A cryopump's refrigerator moves a displacer up and down in helium. This part is the larger, upper cylinder, and links the warm base to the first cold stage. Depths are from the shoulder in the base against which it stops.

- Base: socket of 62.05 mm, 9 mm deep, open to the vacuum side, where the joint is sealed; a 57 mm bore continues above.
- Displacer: runs in a 57 mm bore. Its PTFE seal sweeps from 3.5 to 32 mm depth.
- Cold end: a 59 mm plate closes it at 147 mm. A copper sleeve bored 59.05 mm surrounds it from 103 mm down.
- Helium inside at up to 2 MPa, with a factor of 2 on yield; vacuum outside.
- Top at 300 K, bottom at about 70 K: conduct as little heat as possible.
- 72 strokes a minute, 10,000 hours between overhauls.
- 600 a year.

Strength and heat leak pull against each other, so the choice is a poor conductor with a thin wall. Stainless 304 conducts about 12 W/m K over this range.

The wall is 1 mm, from the 57 mm bore to 59 mm outside. At 2 MPa the hoop stress is 2 x 57 / (2 x 1) = 57 MPa, against about 205 MPa annealed yield: a factor of 3.6. At 0.5 mm it would be 1.8, short of the 2 asked. The bare 87 mm leaks 12 x 182 mm² x 230 K / 87 mm = 5.8 W; a 1.5 mm wall would leak 8.7 W.

The top 16 mm is a collar of 62 mm. It fills the base's socket and stands 7 mm out of it, so the weld is made on 2.5 mm of metal and not on the thin wall.

It is turned from tube, 147 mm long. The bore is honed after the cold end is brazed and the collar is welded into the base, since the heat of either could distort it and the seal needs it smooth and round. The weld lies at 9 mm depth, within the seal's sweep.

The model, in OpenSCAD:

```openscad
// First cylinder. z = 0 is the cold end, at 147 mm depth; the top, at z = 147,
// stops against the base's shoulder. Z_WARM and Z_FLOOR_1 are the heights of
// these two ends in the whole pump; only their difference counts here.

$fn = 192;

BORE_1 = 57;
CYLINDER_1_D = 59;
COLLAR = [62, 16];  // diameter, length
Z_WARM = 353;
Z_FLOOR_1 = 206;

eps = 0.01;
length = Z_WARM - Z_FLOOR_1;

difference() {
    union() {
        cylinder(d = CYLINDER_1_D, h = length);
        translate([0, 0, length - COLLAR[1]])
            cylinder(d = COLLAR[0], h = COLLAR[1]);
    }
    translate([0, 0, -eps])
        cylinder(d = BORE_1, h = length + 2 * eps);
}
```
